A floor scrubber hangs two linear actuators from its 6 mm steel floor plate, and this part holds the fixed eye of one of them, in a damp place; we need 600 a year. The eye is 29 mm wide and 22 mm across and turns on a 10 mm shoulder screw of stainless steel, 30 mm long, with an M8 thread of 13 mm and a nut 6.8 mm high; the screw's axis runs parallel to the plate, 27 mm from its face, and there is room for a support on one side of the eye only. The stronger actuator pulls or pushes with 1.1 kN square to the plate and the other with 500 N along it, and the plate may be cut to locate the part. The stronger actuator passes through a window in the plate, 40 mm wide, whose edge lies 15 mm from the middle of the eye on the side of the support.

The screw is held at one end, so the lug is bent sideways as well as pulled. A flat piece of 6 mm S235, laser cut, is enough. From the middle of the eye to the middle of the lug is 18 mm, so 1.1 kN gives 19.8 N m. Just below the hole the lug is 35 mm wide, which makes 94 MPa in bending and 5 MPa in tension.

The screw is the weak spot. Its thread begins 15 mm from the middle of the eye, so 1.1 kN puts 16.5 N m on a core of 6.47 mm, which makes about 620 MPa; stainless steel of class 70 yields at 450 MPa. So the designer who chooses the actuators' screws is asked for one of the same size in steel of class 12.9, zinc flake coated, for the stronger actuator; it yields at about 1080 MPa and fits the same hole. The stronger actuator must not be fitted before it has that screw. The weaker actuator's 500 N makes about 280 MPa, so its screw stays stainless. The model below shows the lug alone, without a screw.

The hole is tapped M8. Lug and nut together take 12.8 mm of the 13 mm thread, and the nut locks the screw. The sides taper from 44 mm at the foot, where the weld needs length, to a rounded head that leaves 11 mm of steel beyond the hole.

A tab 20 mm wide reaches 4 mm into a slot in the floor plate. For the weaker actuator it sets place and direction before welding, so no fixture is needed. For the stronger one the slot opens into the window, so the lug is clamped against the slot's far wall while it is tacked. Its near face is then flush with the window's edge and leaves no room for a fillet, so a seam runs along that edge as well as the fillet on the far side, which alone would be bent open at its root. Powder coating follows with the whole frame.

The part in build123d (millimetres):

```python
"""Actuator lug."""

import math
from build123d import *

PLATE_T = 6
TAB = 20
TAB_H = 4
LUG_REACH = 27
PIN_D = 10
FLOAT_PLAY = 0.4


def turned(points, angle, about=(0, 0)):
    c, s = math.cos(math.radians(angle)), math.sin(math.radians(angle))
    return [(about[0] + x * c - y * s, about[1] + x * s + y * c) for x, y in points]


def contour(*corners):
    """A face through corners (x, y) or (x, y, radius)."""
    points, ends, edges = [Vector(c[0], c[1]) for c in corners], [], []
    for k, (corner, p) in enumerate(zip(corners, points)):
        back, on = (points[k - 1] - p).normalized(), (points[(k + 1) % len(points)] - p).normalized()
        r, half = corner[2] if len(corner) > 2 else 0, math.radians(back.get_angle(on)) / 2
        reach = r / math.tan(half)
        ends.append((p + back * reach, p + (back + on).normalized() * (r / math.sin(half) - r) if r else None, p + on * reach))
    for (start, middle, end), following in zip(ends, ends[1:] + ends[:1]):
        if middle is not None:
            edges.append(Edge.make_three_point_arc(start, middle, end))
        if (following[0] - end).length > 1e-6:
            edges.append(Edge.make_line(end, following[0]))
    face = Face(Wire(edges))
    return face if face.normal_at().Z > 0 else -face


def holes(d, points):
    """Round holes in the sketch at hand."""
    with Locations(*points):
        Circle(d / 2, mode=Mode.SUBTRACT)


def slots(d, length, angle, points):
    """Slots in the sketch at hand, with that length between the centres of their ends."""
    with Locations(*points):
        SlotCenterToCenter(length, d, rotation=angle, mode=Mode.SUBTRACT)


def tabs(points, angle=0):
    """Tabs on the sketch at hand, at points of its edge."""
    with Locations(*points):
        Rectangle(TAB, 2 * TAB_H, rotation=angle)


corners = ((-22, 0), (22, 0), (14, LUG_REACH + 15, 14), (-14, LUG_REACH + 15, 14))
t = PLATE_T
drilled = [(8, [(0, LUG_REACH)])]
float_slot = None
tabbed = [(0, 0)]

with BuildPart() as p:
    with BuildSketch(Plane.XZ):
        add(contour(*corners))
        if tabbed:
            tabs(tabbed)
        for d, points in drilled:
            holes(d, points)
        if float_slot:
            length, angle, pin = float_slot
            slots(PIN_D + FLOAT_PLAY, length - FLOAT_PLAY, angle, turned([(length / 2, 0)], angle, pin))
    extrude(amount=t / 2, both=True)

result = p.part
```
